A cable bundle enters the electronics space of a welding robot through a cast window. This part closes the window round the bundle. Datum: the lower left screw hole, X to the right, Y up, in mm.
- Window: X 3 to 88, Y 8 to 128, corners of 30 radius, in a flat cast face.
- Four M6 threads at (0, 0), (92, 0), (0, 130) and (92, 130).
- The bundle passes at (50, 58) in a rubber grommet, which needs a 48 mm hole in 4 mm sheet.
- Three open 9 mm holes at (8, 166), (48, 156) and (86, 149) lead into the same space and must be covered too.
- A bracket stands 12 to the left of the datum.
- Spatter, dust and splashes outside; no load but the pull of the cables.
- 1,500 a year.

One flat piece can close the window and the three stray holes, so nothing needs bending. It is laser-cut from 4 mm S235, the thickness that the grommet's groove takes, and powder coated against rust.

The plate is 112 mm wide and overlaps the window by 13 mm or more at the sides. Its left edge lies at -10, which leaves 2 mm to the bracket. The window's large corner radii leave solid metal under the four screws, so they sit within that narrow border.

The top edge slopes from 180 mm on the left to 160 mm on the right. It follows the row of 9 mm holes and covers each one with at least 7 mm to spare. The screw holes are 6.6 mm and the grommet hole is 48 mm.

On a bare joint, splashes and dust would creep behind the plate's edge to the window and the 9 mm holes. So before it is screwed on, its back gets a 3 mm bead of sealant all round, with its middle 4 mm inside the edge, which passes outside the window, the grommet and the 9 mm holes. At each screw the bead swerves to the inner side of the screw hole, or water would get in under the screw's head; the cast face has 12 mm or more there, between the screw hole and the window or the next 9 mm hole. The sealant is neutral-curing and free of silicone: acid fumes would corrode the electronics, and silicone spoils the paint on welded parts. Whenever the plate has been off, it needs a fresh bead.

The model, in build123d:

```python
"""Window plate. The datum, the lower left screw hole, lies at (162, 412); the face on Z = 0 goes against the casting, on a bead of sealant that isn't drawn."""

import math
from collections import namedtuple
from build123d import *

Faced = namedtuple("Faced", "name way level")
Seat = namedtuple("Seat", "name way level spots d depth cored lead", defaults=(0, 1))
Drilled = namedtuple("Drilled", "name way level spots d depth")
Grooved = namedtuple("Grooved", "name way level spots d depth island")
Reamed = namedtuple("Reamed", "name way level spots d depth through", defaults=(False,))
Tapped = namedtuple("Tapped", "name way level spots d depth through reach headings", defaults=(False, 0, ()))
Chamfered = namedtuple("Chamfered", "name way level spots d depth", defaults=(1.5,))
Pocket = namedtuple("Pocket", "name way level outline depth")
Ring = namedtuple("Ring", "bore outer width")


def polar(r, angle, centre=(0, 0)):
    return centre[0] + r * math.cos(math.radians(angle)), centre[1] + r * math.sin(math.radians(angle))


def bearing_of(a, b):
    return math.degrees(math.atan2(b[1] - a[1], b[0] - a[0]))


def grid(us, vs):
    return [(u, v) for u in us for v in vs]


def tangents(outline):
    """For each circle, the direction from its centre to where the belt leaves it."""
    return [bearing_of(a, b) - math.degrees(math.acos((a[2] - b[2]) / math.dist(a[:2], b[:2]))) for a, b in zip(outline, outline[1:] + outline[:1])]


PITCH = {3: 0.5, 4: 0.7, 5: 0.8, 6: 1, 8: 1.25, 10: 1.5, 12: 1.75, 14: 1.5, 16: 2, 20: 1.5, 24: 3, 36: 2}
CLEAR = {3: 3.4, 4: 4.5, 5: 5.5, 6: 6.6, 8: 9, 10: 11, 12: 13.5, 16: 17.5}
DRILL_POINT = 140
SEAL_LEAD = 30  # degrees, of the chamfer that leads an O-ring into its bore
SHEET = 4
WINDOW_PLATE, WINDOW_SCREWS = [(162, 412, 10), (254, 412, 10), (254, 562, 10), (162, 582, 10)], grid((162, 254), (412, 542))
CABLE_ENTRY, GROMMET = (212, 470), Ring(48, 54, 4)  # its hole, and its flange


def tube(inside, outside, start, end, lead=0):
    edge = (-lead,) if lead else ()
    return [(inside / 2, start, *edge), (outside / 2, start, *edge), (outside / 2, end, *edge), (inside / 2, end, *edge)]


Flat = namedtuple("Flat", "outline thick holes windows cuts", defaults=((), ()))
WINDOW_FLAT = Flat(WINDOW_PLATE, SHEET, [(WINDOW_SCREWS, CLEAR[6]), ([CABLE_ENTRY], GROMMET.bore)])
WAYS = {"+X": Vector(1, 0, 0), "-X": Vector(-1, 0, 0), "+Y": Vector(0, 1, 0), "-Y": Vector(0, -1, 0), "+Z": Vector(0, 0, 1), "-Z": Vector(0, 0, -1)}


def point(way, level, spot=(0, 0)):
    xyz = list(spot[:2])
    xyz.insert("XYZ".index(way[-1]), level)
    return Vector(xyz)


def place(way, level, spot=(0, 0), turn=0):
    """A frame on a face, Z along way; its X lies turn degrees from the first of the two other axes toward the second."""
    return Plane(point(way, level, spot), x_dir=point(way, 0, polar(1, turn)), z_dir=WAYS[way]).location


def belt(outline, axis="Z", level=0):
    """The face inside an outline."""
    if len(outline) == 1:
        return Face(Wire.make_circle(outline[0][2], Plane(place("+" + axis, level, outline[0]))))
    leave, edges = tangents(outline), []
    for k, (a, b) in enumerate(zip(outline, outline[1:] + outline[:1])):
        sweep = (leave[k] - leave[k - 1]) % math.copysign(360, a[2])
        arc = [point(axis, level, polar(a[2], leave[k - 1] + f * sweep, a)) for f in (0, 0.5, 1)]
        edges += [Edge.make_three_point_arc(*arc), Edge.make_line(arc[2], point(axis, level, polar(b[2], leave[k], b)))]
    return Face(Wire(edges))


def corners(profile):
    """A closed profile (r, z, size) corner by corner: one point if sharp, two for a chamfer (size < 0), three on a radius."""
    out = []
    for a, b, c in zip(profile[-1:] + profile[:-1], profile, profile[1:] + profile[:1]):
        here = Vector(b[:2])
        back, on = (Vector(a[:2]) - here).normalized(), (Vector(c[:2]) - here).normalized()
        if len(b) == 2:
            out.append([here])
        elif b[2] < 0:
            out.append([here - back * b[2], here - on * b[2]])
        else:
            half = math.radians(back.get_angle(on)) / 2
            out.append([here + back * b[2] / math.tan(half), here + (back + on).normalized() * b[2] * (1 / math.sin(half) - 1), here + on * b[2] / math.tan(half)])
    return [[(p.X, p.Y) for p in corner] for corner in out]


def section(profile, where=Location()):
    """The face of a profile, to be revolved about the Z of where."""
    points = [[Vector(r, 0, z) for r, z in corner] for corner in corners(profile)]
    edges = []
    for corner, after in zip(points, points[1:] + points[:1]):
        if len(corner) > 1:
            edges.append(Edge.make_line(*corner) if len(corner) == 2 else Edge.make_three_point_arc(*corner))
        edges.append(Edge.make_line(corner[-1], after[0]))
    return Face(Wire(edges)).moved(where)


def spun(profile, axis="Z", spot=(0, 0)):
    return Solid.revolve(section(profile, place("+" + axis, 0, spot, -100)), 360, Axis(point(axis, 0, spot), WAYS["+" + axis]))


def core_size(cut):
    """The drill under a tapped or reamed hole, and how deep its full diameter goes."""
    if isinstance(cut, Tapped):
        return round((cut.d - PITCH[cut.d]) * 10 - 0.01 * (cut.d == 12)) / 10, max(cut.depth + 2 * PITCH[cut.d], cut.reach)
    return cut.d - 0.2, cut.depth + 0.505


def mouths(cut):
    """A frame at the mouth of each hole, Z toward the tool."""
    if isinstance(cut, Tapped) and cut.headings:
        return [place(cut.way, cut.level, spot, heading) * Rot(0, 90, 0) for spot, heading in zip(cut.spots, cut.headings)]
    return [place(cut.way, cut.level, spot) for spot in cut.spots]


def machine(cuts):
    """Takes seats and holes out of the part that is being built."""
    tools = []
    for cut in cuts:
        if isinstance(cut, Faced):
            continue
        if isinstance(cut, Pocket):
            tools.append(Solid.extrude(belt(cut.outline, cut.way[1], cut.level), WAYS[cut.way] * -cut.depth))
            continue
        r = cut.d / 2
        profile = [(0, 1), (r, 1), (r, -cut.depth), (0, -cut.depth)]
        if isinstance(cut, Seat) and cut.lead:
            profile[:2] = [(0, 0), (r + cut.lead, 0), (r, -cut.lead)]
        if isinstance(cut, Grooved):
            profile = tube(cut.island, cut.d, -cut.depth, 1)
        if isinstance(cut, Chamfered):
            profile[:2] = [(0, 0), (r + cut.depth * math.tan(math.radians(SEAL_LEAD)), 0)]
        if isinstance(cut, (Tapped, Reamed)) and not cut.through:
            core, deep = core_size(cut)
            profile[-1:] = [(core / 2, -cut.depth), (core / 2, -deep), (0, -deep - (core <= 25) * core / 2 / math.tan(math.radians(DRILL_POINT / 2)))]
        tool = spun(profile)
        tools += [tool.moved(mouth) for mouth in mouths(cut)]
    add(tools, mode=Mode.SUBTRACT)


flat = WINDOW_FLAT

with BuildPart() as piece:
    extrude(belt(flat.outline), flat.thick, (0, 0, 1))
    for window in flat.windows:
        extrude(belt(window), flat.thick, (0, 0, 1), mode=Mode.SUBTRACT)
    machine([Drilled("holes", "+Z", flat.thick, spots, d, flat.thick) for spots, d in flat.holes] + list(flat.cuts))

result = piece.part
```
